Outer housing of the left hip drive on a worn device. Datum: hip axis and the seam with the inner cover; "out" is away from the wearer, in mm.

- Inner cover: outline 134 long, 74 above to 61 below the axis; its lip stands 3 mm past the seam.
- Pod plate: face 3.5 out. M3 screws through it at forward/up −44.3/−33.7, −46/54 and 52.4/61.1.
- Drive inside: 95 diameter to 40.5 out; circuit board and screws to 46.8.
- Top cap with stop button: 116 long, from the seam to 43.5 out; its rim tongue is 2 wide, 2.2 to 4 below the top.
- Outer panel: 92 wide above, 82 below, 82 high, from 43 above to 39 below the axis, with a 5 mm ring round it at a 2 mm gap. Ring and screw posts seat 48.5 out. The lower run of its rim has three vents, 14 wide, at 0 and ±18. Four 2.2 mm screws at ±33, 31 above and 29 below.
- IP22; knocks and wiping.
- 120 a year.

This is a handed, hollow cover with grooves and inner lugs. At 120 a year a mould with slides doesn't pay, so it is sintered in PA12, filled and painted, with 1.6 mm walls.

Three 8 mm posts run from the outer wall to the pod plate and hold heat-set M3 inserts. The screws come from the wearer's side, so none shows outside, and the shell comes off with the arm in place.

The top is level and would drain onto the circuit board. The cap's tongue therefore lies in a groove on three sides, bedded in sealant. The fourth side is the seam: there the cap only laps over the inner cover's lip, without sealant, and a drip test has to show that this is enough for IP22.

The panel's opening has an upstand inside the panel's rim. Three vents pass its lower run and face down, so air gets out and rain has to climb. Four lugs, 3.5 mm thick, take the panel's screws from inside.

The outer edges at the sides and bottom have a 16 mm radius against knocks.

CAD program (build123d, mm):

```python
"""Left pod shell. The origin lies on the hip axis, 14.5 inward of the seam; x points to the rear, y up and z out.
It is drawn for the right side, where x points forward, and mirrored at the end.
Two of the pod plate's screws pass posts that also stop the leg's crank, so their places are worked out from its swing."""

import functools
import math
from build123d import *

FLEXION, EXTENSION, OVERTRAVEL = 120, 30, 5
WALL, SEAM = 1.6, 0.3  # of all covers
LIP_T = 1.2
SELF_TAP_CLEAR = 2.6
INSERT_DEEP = 8
PANEL_VENT_W = 14
TONGUE, TONGUE_DEEP = 2, (2.2, 4)  # round the cap: its width, and its faces below the skin
POD_TOP, POD_BOTTOM, POD_HALF, POD_SIDE_R = 74, -61, 67, 640
POD_INNER, POD_T, POD_SPLIT = -5, 67, 14.5
POD_CORNER, POD_OUTER_EDGE, POD_INNER_EDGE, POD_TOP_EDGE = 20, 16, 9, 7
POD_LINE = (0.6, 0.4)  # the seam line at the foot of the top's chamfer: width and depth
FACE = dict(top=43, bottom=-39, half_top=46, half_bottom=41, radii=(13, 7))
FACE_GAP = 2
RING_W = 5
RING_SUNK = 4
FACE_POSTS, FACE_LUG, FACE_VENTS_X = [(s * 33, v) for s in (-1, 1) for v in (31, -29)], (8, 3.5), (-18, 0, 18)
CAP_HALF, CAP_OUT, CAP_CORNER = 58, 58, 11
PLATE_Z = 15
PLATE_T = 3
POST_D = 8
BUMPER_D = 12
BUMPER_REACH = 53
STOP_REACH, STOP_PAD_T = (66, 78), 5  # the front stop's block, along the crank; the rubber between the two
BASE_Z = PLATE_Z + PLATE_T
CRANK_W = 22


def polar(r, degrees):
    return r * math.cos(math.radians(degrees)), r * math.sin(math.radians(degrees))


def shield(top, bottom, half_top, half_bottom, radii, grow=0):
    """A trapezium with round corners, the outline of the raised panels."""
    with BuildSketch(mode=Mode.PRIVATE) as outline:
        Polygon((-half_bottom - grow, bottom - grow), (half_bottom + grow, bottom - grow), (half_top + grow, top + grow), (-half_top - grow, top + grow), align=None)
        fillet(outline.vertices().group_by(Axis.Y)[-1], radii[0] + grow)
        fillet(outline.vertices().group_by(Axis.Y)[0], radii[1] + grow)
    return outline.sketch


def oblong(x0, x1, y0, y1, radius=0):
    with BuildSketch(mode=Mode.PRIVATE) as outline:
        with Locations(((x0 + x1) / 2, (y0 + y1) / 2)):
            if 2 * radius >= min(x1 - x0, y1 - y0):
                SlotOverall(max(x1 - x0, y1 - y0), min(x1 - x0, y1 - y0), rotation=90 * (y1 - y0 > x1 - x0))
            elif radius:
                RectangleRounded(x1 - x0, y1 - y0, radius)
            else:
                Rectangle(x1 - x0, y1 - y0)
    return outline.sketch


def block(xs, ys, zs):
    return Solid.make_box(*(abs(b - a) for a, b in (xs, ys, zs)), Plane((min(xs), min(ys), min(zs))))


def prism(outline, plane, start, end):
    """The outline, laid on the plane and drawn from start to end along its normal."""
    return Part([Solid.extrude(plane.offset(start) * face, plane.z_dir * (end - start)) for face in outline.faces()])


def rod(plane, u, v, d, start, end):
    return Solid.make_cylinder(d / 2, end - start, Plane(plane.from_local_coords((u, v, start)), x_dir=plane.x_dir, z_dir=plane.z_dir))


def stop_place(angle, side, reach, gap):
    """The middle of a post that stands gap off the crank's flank when the leg is angle forward of hanging."""
    along, off = polar(reach, angle - 90), polar((CRANK_W + POST_D) / 2 + gap, angle - 90 + side * 90)
    return round(along[0] + off[0], 1), round(along[1] + off[1], 1)


BUMPER_AT = stop_place(-EXTENSION - OVERTRAVEL, -1, BUMPER_REACH, (BUMPER_D - POST_D) / 2)
STOP_L, STOP_TURN = STOP_REACH[1] - STOP_REACH[0], FLEXION + OVERTRAVEL - 90
STOP_AT = Location(stop_place(FLEXION + OVERTRAVEL, 1, STOP_REACH[1], STOP_PAD_T), STOP_TURN) * Pos(-STOP_L / 2, 0)  # the middle of the front stop's block
POD_SCREWS = [BUMPER_AT, (-46, 54), tuple((STOP_AT * Pos(STOP_L / 2, 0)).position)[:2]]
CAP_PLANE = Plane((0, POD_TOP, 0), x_dir=(-1, 0, 0), z_dir=(0, 1, 0))  # its y is the pod's z


def cap_outline(grow=0):
    return oblong(-CAP_HALF - grow, CAP_HALF + grow, -20, CAP_OUT + grow, CAP_CORNER + grow)


@functools.cache
def pod_skin(inset=0):
    with BuildPart(mode=Mode.PRIVATE) as skin:
        with BuildSketch(Plane.XY.offset(POD_INNER + inset)) as side:
            add(oblong(-2 * POD_HALF, 2 * POD_HALF, POD_BOTTOM + inset, POD_TOP - inset))
            for s in (-1, 1):  # the flanks sweep in toward the bottom
                with Locations(Location((s * (POD_HALF - POD_SIDE_R), POD_TOP), 90)):
                    Circle(POD_SIDE_R - inset, mode=Mode.INTERSECT)
            fillet(side.vertices().group_by(Axis.Y)[0], POD_CORNER - inset)
        extrude(amount=POD_T - POD_INNER - 2 * inset)
        rim = lambda level: skin.edges().group_by(Axis.Z)[level].sort_by(Axis.Y)[:-1]
        fillet(rim(-1), POD_OUTER_EDGE - inset)
        fillet(rim(0), POD_INNER_EDGE - inset)
        chamfer(skin.faces().sort_by(Axis.Y)[-1].edges(), POD_TOP_EDGE - 0.6 * inset)
    return skin.part


@functools.cache
def pod_line():
    width, deep = POD_LINE
    foot = POD_TOP - POD_TOP_EDGE - 0.5
    return block((-100, 100), (foot - width, foot), (POD_INNER + POD_INNER_EDGE, 100)) - pod_skin(deep)


def face_vents(low, high):
    """They pass the lower run of the panel's rim and of the upstand, and so face down."""
    return [block((x - PANEL_VENT_W / 2, x + PANEL_VENT_W / 2), (FACE["bottom"] - 1, FACE["bottom"] + 4), (low, high)) for x in FACE_VENTS_X]


@functools.cache
def make_right_pod_shell():
    ledge, (lug_w, lug_t) = POD_T - RING_SUNK, FACE_LUG
    lugs = [oblong(*sorted((x - math.copysign(4, x), math.copysign(2 * POD_HALF, x))), y - lug_w / 2, y + lug_w / 2, 3) for x, y in FACE_POSTS]
    with BuildPart(mode=Mode.PRIVATE) as room:
        add(pod_skin(WALL))
        add(prism(cap_outline(TONGUE + 1.5), CAP_PLANE, -TONGUE_DEEP[1] - 1.5, 0), mode=Mode.SUBTRACT)
        add(prism(shield(**FACE, grow=FACE_GAP + RING_W + WALL), Plane.XY, ledge - WALL, POD_T), mode=Mode.SUBTRACT)
        add([prism(lug, Plane.XY, ledge - lug_t, POD_T) for lug in lugs], mode=Mode.SUBTRACT)
        add([rod(Plane.XY, x, y, 8, BASE_Z, POD_T) for x, y in POD_SCREWS], mode=Mode.SUBTRACT)
    with BuildPart() as shell:
        add(pod_skin())
        add([room.part, pod_line()], mode=Mode.SUBTRACT)
        split(bisect_by=Plane.XY.offset(POD_SPLIT), keep=Keep.TOP)
        add(prism(cap_outline(SEAM), CAP_PLANE, -TONGUE_DEEP[1] - 2, 1), mode=Mode.SUBTRACT)
        # the cap's tongue lies on this groove's floor, bedded in MS polymer on three sides: bond and rain seal in one; the fourth side is the seam
        add(prism(cap_outline(TONGUE + SEAM), CAP_PLANE, -TONGUE_DEEP[1], -TONGUE_DEEP[0] + SEAM), mode=Mode.SUBTRACT)
        add(prism(shield(**FACE, grow=FACE_GAP + RING_W + SEAM), Plane.XY, ledge, POD_T + 1), mode=Mode.SUBTRACT)
        add(prism(shield(**FACE, grow=-WALL - SEAM) - shield(**FACE, grow=-WALL - SEAM - LIP_T), Plane.XY, ledge, POD_T + 1))  # an upstand inside the panel's rim
        add(face_vents(ledge + 1.5, POD_T + 1), mode=Mode.SUBTRACT)
        with BuildSketch(Plane.XY.offset(ledge)):  # open within it, but for four lugs
            add(shield(**FACE, grow=-WALL - SEAM - LIP_T))
            add(lugs, mode=Mode.SUBTRACT)
            with Locations(*FACE_POSTS):
                Circle(SELF_TAP_CLEAR / 2)
        extrude(amount=-lug_t, mode=Mode.SUBTRACT)
        add([rod(Plane.XY, x, y, 4, BASE_Z, BASE_Z + INSERT_DEEP) for x, y in POD_SCREWS], mode=Mode.SUBTRACT)
    return shell.part


shape = make_right_pod_shell()
about = Plane.YZ

with BuildPart() as other:
    add(shape.mirror(about))

result = other.part
```
